- Carries a finger's push from a button into a small air valve. Within the first 2 mm it must shut a vent; after 3 mm it starts to lift a needle; after 10 mm it stops.
- Datum: the button's finger face at rest, distances inward.
- Button: a plastic hole of 2.96 mm, from 2.4 to 10; the stem must not come out of it.
- Valve bore: mouth of 5.7 mm at 24, narrowing to 4.8 mm at 25.7, then straight to a floor at 37. The floor has a 3.2 mm hole.
- Needle: its 1 mm tip waits at 30, on the axis.
- Seal: a 3 x 1 mm O-ring, greased, to be squeezed 10 to 20% in the bore. At rest, air must pass it freely.
- Push up to 9 N, many times a day.
- Two per instrument, 60,000 a year.

This is a plain round part with one precise groove, so it's turned from free-cutting brass bar, which needs no plating against damp air.

The end is at 27. That gives 3 mm to the needle and 10 mm to the floor, where the 4.5 mm stem can't follow the 3.2 mm hole.

The groove is centred at 23.8, just outside the bore, so the vent is open at rest. The ring reaches the straight bore after 1.9 mm. The groove's floor is 3.05 mm, which leaves (4.8 - 3.05) / 2 = 0.875 mm for a 1 mm ring, a squeeze of 12%. It's 1.5 mm wide, so the squeezed ring has room.

At 4.5 mm the stem has 0.15 mm a side in the bore. Vented air passes through that gap, about 2.2 mm² in all, and the end still sits 1.3 mm inside the straight bore at rest, which keeps it on line.

The 3.0 mm tip is knurled, 7 mm long and 0.04 mm tight in the button. Chamfers at both ends ease it in.

CAD program (build123d, mm):

```python
"""Valve stem."""

from build123d import *

STEM_D, STEM_START, STEM_END, TIP_D, TIP_END = 4.5, 3, 27, 3, 10
VENT_RING, GROOVE_D, GROOVE_WIDE = 23.8, 3.05, 1.5  # O-ring 3 x 1, squeezed 12%

with BuildPart() as stem:
    with BuildSketch(Plane.XZ):
        Polygon((0, STEM_START), (TIP_D / 2 - 0.3, STEM_START), (TIP_D / 2, STEM_START + 0.6), (TIP_D / 2, TIP_END), (STEM_D / 2, TIP_END),
                (STEM_D / 2, STEM_END - 0.3), (STEM_D / 2 - 0.3, STEM_END), (0, STEM_END), align=None)
        with Locations((GROOVE_D / 2, VENT_RING)):
            Rectangle(2, GROOVE_WIDE, align=(Align.MIN, Align.CENTER), mode=Mode.SUBTRACT)
    revolve(axis=Axis.Z)

result = stem.part
```
